- Four upright posts on an orchard vehicle's chassis end in open tube, and rain and wash water would run down inside and rust them. This part closes one.
- Post: square tube, 80 x 80 mm outside, 5 mm wall, 10 mm outer corner radius, sawn square.
- It carries no working load; someone may knock or lean on it.
- The closure must be permanent and tight, and must not stand out past the post's sides.
- Number needed: 480 a year.

The cap only keeps water out, so mild steel S235 will do. It is a 4 mm plate, laser-cut and welded on top of the post before the chassis is painted.

The size follows from the weld. At 76 x 76 mm the cap stands back 2 mm from each side of the post. That ledge takes a fillet weld all round without it bulging past the tube. A full 80 mm plate would leave no ledge.

The corners have an 8 mm radius, so the ledge stays 2 mm wide round the tube's 10 mm corners. The cap still covers the whole 70 mm opening and rests on 3 mm of wall on every side. It is symmetrical and can't be fitted the wrong way.

The part in build123d (millimetres):

```python
"""Post cap."""

import functools
from build123d import *

POST = (80, 80, 5)
CAP_T = 4
S235 = "mild steel S235"
YELLOW = "#f2a900 paint"
PIECES = {}


def named(part, name, entry):
    part.label, PIECES[name] = name, entry
    return part


def piece(entry):
    """Enters the piece that a make_ function gives in the parts list, under the function's name."""
    def enter(make):
        folder = make.__name__.removeprefix("make_")
        listed = entry if "bought" in entry else {"folder": folder, **entry}
        return functools.cache(lambda: named(make(), folder.replace("_", " ").capitalize(), listed))
    return enter


def made(material, finish):
    return piece({"material": material, "finish": finish})


@made(S235, YELLOW)
def make_post_cap():
    with BuildPart() as cap:
        with BuildSketch():
            RectangleRounded(POST[0] - 4, POST[1] - 4, 8)
        extrude(amount=CAP_T)
    return cap.part


result = make_post_cap()
```
